- The compartment liner of a delivery robot: holds 10 kg, and a box 220 wide, 240 deep and 220 high. Half a litre of spilt drink must stay in it.
- Datum: x from the centre plane, y from the upright axis (door at −y), z from the floor.
- Front flange of the shelf: face at y −137.5, M4 nuts at z 524, x ±27 and ±81.
- Threshold plate: face at y −141, on the same screws. Foam, 1.5 thick and 1 when fitted, seals it from z 537 to 594, out to x ±132.
- Rear flanges: faces at y 150, holes for tapping screws at x ±54, z 564 and 860.
- Rubber pad under the floor: top at z 546, 60 deep, on the axis.
- Lamp: M20 thread through the back wall at z 790.
- Room: frame posts at x ±138; top plate at z 877.4; moving door parts beyond x ±130, or ±139 forward of y −136; the door's curved pane crosses in front of the mouth, its inner face at y −142.7 where x is ±136.
- Wiped daily. 3,000 a year.

A liner that must hold liquid should have no seams, so it is one ABS moulding, open toward the door. All the walls are 2.5 mm.

Inside it measures 245 × 280 × 320 mm at the back and widens toward the door with 0.6 degrees of draft. The floor therefore falls about 3 mm to the front, where a spill collects behind the threshold. Half a litre would stand about 9 mm deep there, and 6 mm at the back. Corners of 8 mm, and of 3 mm along the back wall, are easy to wipe.

A flange round the mouth reaches x ±136. It forms the door's jambs, stays clear of the door's moving parts, and gives the foam a flat seat. Four lands, 1 mm high, surround the front screws and stop the foam from being crushed beyond 1 mm.

Four bosses on the back reach the rear flanges. The rubber pad carries the middle of the floor, so the thin wall doesn't span the whole depth. The back also has a 20.4 mm hole for the lamp and a 7 mm vent.

The model, in build123d:

```python
"""Bin."""

import math
from build123d import *

DRAFT = math.tan(math.radians(0.6))
GASKET_FITTED = 1
BIN_W, BIN_L, BIN_H, BIN_Z, BIN_WALL = 245, 280, 320, 550, 2.5
BIN_Y = BIN_L / 2
BIN_SEAT_Y, BIN_BOSS_X, BIN_BOSS_ZS = 150, 54, (564, 860)
APRON_Y, APRON_Z = BIN_WALL - BIN_Y, 524  # the shelf's front flange
APRON_SCREWS = [(x, APRON_Z) for x in (-81, -27, 27, 81)]
JAMB_X, JAMB_TOP, SILL_Y = 136, 877, -BIN_Y - GASKET_FITTED  # the flange round the bin's mouth, and the sill's face on its gasket
LAMP, BIN_VENT = (0, 790), 7
LOW = (Align.CENTER, Align.CENTER, Align.MIN)
HIGH = (Align.CENTER, Align.CENTER, Align.MAX)


def facing(y):
    """Sketch plane at y: its axes are x and z, and it extrudes toward -y."""
    return Plane.XZ.offset(-y)


def rounds(plane, points, d, length, mode=Mode.ADD):
    """Cylinders that stand on a plane, or hang under it if the length is negative."""
    with Locations(*[plane.location * Pos(*p) for p in points]):
        Cylinder(d / 2, abs(length), align=LOW if length > 0 else HIGH, mode=mode)


def holes(plane, points, d, depth):
    rounds(plane, points, d, depth, Mode.SUBTRACT)


def bosses(plane, points, d, length):
    """Drafted bosses, d across at their seat on the plane."""
    with Locations(*[plane.location * Pos(*p) for p in points]):
        Cone(d / 2, d / 2 + 1.5 * DRAFT * length, length, align=LOW)


def pair(x, v):
    return [(-x, v), (x, v)]


def bin_body(grow, past=0):
    """The bin's room, grown by so much; it widens toward the door for draft."""
    with BuildPart() as part:
        with BuildSketch(facing(BIN_Y + grow)), Locations((0, BIN_Z + BIN_H / 2)):
            RectangleRounded(BIN_W + 2 * grow, BIN_H + 2 * grow, 8 + grow)
        extrude(amount=BIN_L + grow + past)
        draft(part.faces().filter_by(Plane.XZ, reverse=True), facing(BIN_Y + grow), -math.degrees(math.atan(DRAFT)))
        fillet(part.faces().sort_by(Axis.Y)[-1].edges(), 3 + grow)
    return part.part


def bin_moulding():
    spots = [p for z in BIN_BOSS_ZS for p in pair(BIN_BOSS_X, z)]
    with BuildPart() as part:
        add(bin_body(BIN_WALL))
        bosses(facing(BIN_SEAT_Y), spots, 6.4, BIN_SEAT_Y - BIN_Y - 1)
        with BuildSketch(facing(APRON_Y)), Locations((0, APRON_Z - 9)):  # the flange forms the door's jambs, and the seat of the well's gasket
            RectangleRounded(2 * JAMB_X, JAMB_TOP - APRON_Z + 9, 4, align=(Align.CENTER, Align.MIN))
        extrude(amount=BIN_WALL)
        flange = part.faces().filter_by(Plane.XZ).filter_by_position(Axis.Y, APRON_Y - 0.1, APRON_Y + 0.1)[0]
        fillet(flange.inner_wires().edges(), BIN_WALL / 2)
        with BuildSketch(facing(-BIN_Y)), Locations(*APRON_SCREWS):  # lands that limit the gasket's squeeze
            RectangleRounded(20, 17, 2)
        extrude(amount=GASKET_FITTED)
        add(bin_body(0, past=1), mode=Mode.SUBTRACT)
        holes(facing(BIN_SEAT_Y), spots, 2.3, 8.3)
        holes(facing(APRON_Y), APRON_SCREWS, 4.5, APRON_Y - SILL_Y)
        holes(facing(BIN_Y), [LAMP], 20.4, -BIN_WALL)
    return part.part


with BuildPart() as part:
    add(bin_moulding())
    holes(facing(BIN_Y), [(0, BIN_Z + BIN_H / 2)], BIN_VENT, -BIN_WALL)

result = part.part
```
